Each tooth of a servo motor's stator needs an insulator on its front end, to keep the coil's end turns off the iron and in place. Radii are from the motor's axis, heights from the stack's face.

- Tooth: 4.4 mm wide from radius 17.3 to 23.4. Its shoe reaches in to 16.5. Teeth stand every 30 degrees, with 1.9 mm between shoes. They form a hinged chain, which is opened out straight for winding and rolled up again afterwards.
- A 1.2 mm hole lies in the yoke at radius 24.25, on the tooth's centre line.
- Slot liners, 0.125 mm thick, cover the tooth's flanks, the back of its shoe and the yoke's inner face. They stand 1 mm out past the stack, and this piece must leave them room.
- The rear end shares this form; there a dimple, 1.6 mm across and 0.2 mm high, stands on the tooth at 20.5.
- Coil: 48 turns of 0.53 mm wire between the shoe and the yoke; its end turns build up 3.1 mm thick.
- Room: out to radius 25.3 and up to 5.5 mm high. Nothing inside 16.5, where the rotor turns.
- It must stay put during machine winding, before resin is poured round it.
- 200 V class drive, winding at about 110 C.
- Yearly need: 600,000.

Winding pulls the wire across this piece 48 times, so it needs a firm seat and no sharp edges. It is moulded in glass-filled, flame-retardant PBT and parted at its seat on the stack.

A saddle 1.5 mm high lies along the tooth, its upper edges rounded to 0.5 mm for the wire. Saddle and end turns come to 4.6 mm, so the two cheeks are 4.8 mm high and keep the outermost layer from slipping off. The inner cheek stands on the shoe from radius 16.5 to 17.3; the outer one is 9 mm wide and ends at 24.8.

Three points locate it. A 1.1 mm peg, 2 mm long, enters the yoke's hole, and two lugs reach down past the tips of the shoe with 0.05 mm of play. Each lug keeps to its own half of the 1.9 mm mouth, so the next tooth's insulator fits beside it.

None of the three grips: the peg, too, has 0.05 mm of room all round. Until its first turns press it down, the piece can lift or drop off while the chain is opened out and its other teeth are wound. As drawn, it therefore misses the need to stay put. The peg must get three crush ribs near its root, 0.1 mm high, which the hole squeezes by 0.05 mm each.

A shallow pocket under the saddle, 2 mm across and 0.3 mm deep, clears the dimple at the rear end.

The part in build123d (millimetres):

```python
"""Tooth insulator."""

import functools
import math
from build123d import *

DRAFT = 1
CORE_DRAFT = 2
FRAME_BORE = 54
BREAK = 0.3
TEETH = 12
STATOR_BORE = 33
TOOTH_W = 4.4
SHOE_BACK = 17.3
SLOT_FLOOR = 23.4
SLOT_MOUTH = 1.9
DIMPLE_AT, DIMPLE_D, DIMPLE_H = 20.5, 1.6, 0.2
PEG_AT = 24.25
PEG_D = 1.1
PEG_L = 2
CLIP_PLAY = 0.05
CHEEK_H, CHEEK_W, SADDLE_H, SADDLE_EDGE = 4.8, 9, 1.5, 0.5
RESIN_R = 24.8


def cos(degrees):
    return math.cos(math.radians(degrees))


def tan(degrees):
    return math.tan(math.radians(degrees))


def beside_slot(x, distance):
    """The point at x along a tooth that lies so far short of the slot's middle plane."""
    half = 180 / TEETH
    return x, x * tan(half) - distance / cos(half)


def sector(distance, inner, outer):
    """One tooth's share of the ring between two values of x, kept so far from the middle of both slots."""
    near, far = beside_slot(inner, distance), beside_slot(outer, distance)
    with BuildSketch() as share:
        Polygon((inner, -near[1]), (outer, -far[1]), far, near, align=None)
    return share.sketch


def cheeks():
    """The footprints of an insulator's two cheeks, behind the liners' legs and not yet trimmed round; the tooth lies along x."""
    with BuildSketch() as footprints:
        add(sector(CLIP_PLAY, STATOR_BORE / 2 - 1, SHOE_BACK))
        with Locations((SLOT_FLOOR, 0)):
            Rectangle(2, CHEEK_W, align=(Align.MIN, Align.CENTER))
    return footprints.sketch


@functools.cache
def make_tooth_insulator():
    """Two lugs reach down past the tips of the tooth's shoe, and a peg enters the yoke."""
    with BuildSketch() as footprints:
        add(cheeks())
        Circle(RESIN_R, mode=Mode.INTERSECT)
        Circle(STATOR_BORE / 2, mode=Mode.SUBTRACT)
    with BuildPart() as insulator:
        with BuildSketch(Plane.YZ.offset(SHOE_BACK - BREAK)) as saddle:
            Trapezoid(TOOTH_W, SADDLE_H, 90 - CORE_DRAFT, align=(Align.CENTER, Align.MIN))
            fillet(saddle.vertices().group_by(Axis.Y)[-1], SADDLE_EDGE)
        extrude(amount=SLOT_FLOOR - SHOE_BACK + 2 * BREAK)
        extrude(footprints.sketch, amount=CHEEK_H, taper=0.7 * DRAFT)
        with BuildSketch():
            add(footprints.sketch)
            add(sector(SLOT_MOUTH / 2 - CLIP_PLAY, STATOR_BORE / 2 - 1, FRAME_BORE / 2), mode=Mode.SUBTRACT)
            with Locations((PEG_AT, 0)):
                Circle(PEG_D / 2)
        extrude(amount=-PEG_L, taper=DRAFT / 2)
        with BuildSketch():  # room for the last sheet's dimple
            with Locations((DIMPLE_AT, 0)):
                Circle(DIMPLE_D / 2 + DIMPLE_H)
        extrude(amount=1.5 * DIMPLE_H, mode=Mode.SUBTRACT)
    return insulator.part


result = make_tooth_insulator()
```
